- Closes a caliper's air outlet, and lets air and fluid out when it is loosened. 4,800 a year.
- Port, measured from its face: M7 × 1 thread 11.5 mm deep, then a 6 mm drilling. At 15.25 mm its 118-degree end meets a 3.5 mm fluid hole, whose edge is the seat.
- The port's axis runs 9.5 mm above a flat flank, and a spanner must get on.
- A push-on hose of about 5 mm bore carries the fluid away.
- Holds 70 bar in use and 120 bar in proof tests; tightened to 5 N m.
- Opened perhaps yearly, after seasons of road salt.

Sealing comes first: a 45-degree cone closes on the edge of the 3.5 mm hole. At 5 N m the thread presses it home with roughly 3.5 kN, while 120 bar lifts it with only 115 N.

Half a turn opens it by 0.5 mm. Fluid passes the cone, runs round the 5 mm nose, enters a 1.5 mm cross hole and leaves through the 2.5 mm bore. The bore stops short of the cone, which stays solid.

The 8 mm hexagon starts 4.75 mm outside the port's face, within reach of a spanner. Beyond it a nipple with a 6.3 mm bulb holds the hose.

It is turned from tempered 42CrMo4 hexagon bar, so the flats need no milling. The hollow neck carries the tightening torque at about 140 MPa in shear, which leaves a reserve for a stuck thread. Black zinc slows the rust, but it hardly reaches into the bore, which would fill with salt water if it stood open. Each screw therefore comes with a push-on dust cap of EPDM rubber, which brake fluid doesn't attack. It grips behind the 6.3 mm bulb and comes off only for bleeding.

CAD program (FreeCAD, mm):

```python
"""Bleed screw. Z points out of the port; z = 0 is the seat's edge, 15.25 mm inside the port's face."""

import FreeCAD as App
import Part
from FreeCAD import Vector
from math import cos, radians, sin, tan

GALLERY_D = 3.5
PORT_D = 7
PORT_PITCH = 1
DRILL_POINT = 118
CONE_TIP, NOSE_D, NOSE_L, BLEED_BORE, BLEED_DEPTH, BLEED_HOLE, BLEED_HOLE_Z = 0.5, 5, 5, 2.5, 28, 1.5, 3.2
THREAD_END, NECK_D, HEX_Z, HEX_L, HEX_AF = 17.5, 5.7, 20, 5.2, 8
NIPPLE_D, BULB_D, BULB_Z, BLEEDER_L = 5.2, 6.3, 28.5, 30.7  # the bulb holds the hose, and between bleedings the dust cap
BLEEDER_SHANK = [(GALLERY_D / 2 - CONE_TIP, -CONE_TIP), (NOSE_D / 2, (NOSE_D - GALLERY_D) / 2), (NOSE_D / 2, NOSE_L),
                 (PORT_D / 2, NOSE_L + PORT_PITCH), (PORT_D / 2, THREAD_END - 0.7), (NECK_D / 2, THREAD_END), (NECK_D / 2, HEX_Z),
                 (HEX_AF / 2 - 0.1, HEX_Z), (HEX_AF * 0.6, HEX_Z + 0.5)]
BLEEDER_NIPPLE = [(NIPPLE_D / 2 - 0.3, BLEEDER_L), (BULB_D / 2, BULB_Z + 0.4), (BULB_D / 2, BULB_Z - 0.2), (NIPPLE_D / 2, BULB_Z - 1.2),
                  (NIPPLE_D / 2, HEX_Z + HEX_L), (HEX_AF / 2 - 0.1, HEX_Z + HEX_L), (HEX_AF * 0.6, HEX_Z + HEX_L - 0.5)]


def turned(profile):
    """Revolves a closed (radius, z) profile about Z."""
    points = [Vector(r, 0, z) for r, z in profile]
    face = Part.Face(Part.makePolygon(points + points[:1]))
    return face.revolve(Vector(0, 0, 0), Vector(0, 0, 1), 360)


def drilling(d, depth):
    """A blind hole along +Z with the drill's point."""
    return turned([(0, 0), (d / 2, 0), (d / 2, depth), (0, depth + d / 2 / tan(radians(DRILL_POINT / 2)))])


bore = drilling(BLEED_BORE, BLEED_DEPTH).rotated(Vector(0, 0, 0), Vector(1, 0, 0), 180).translated(Vector(0, 0, BLEEDER_L))
hex_r = HEX_AF / 2 / cos(radians(30))
corners = [Vector(hex_r * cos(radians(a)), hex_r * sin(radians(a)), -BLEEDER_L) for a in range(0, 360, 60)]
hexagon = Part.Face(Part.makePolygon(corners + corners[:1])).extrude(Vector(0, 0, 2 * BLEEDER_L))
cross_hole = Part.makeCylinder(BLEED_HOLE / 2, 2 * HEX_AF, Vector(0, -HEX_AF, BLEED_HOLE_Z), Vector(0, 1, 0))

result = (
    turned([(0, -CONE_TIP), *BLEEDER_SHANK, *BLEEDER_NIPPLE[::-1], (0, BLEEDER_L)])
    .common(hexagon)
    .cut(bore)
    .cut(cross_hole)
)
Part.show(result)
```
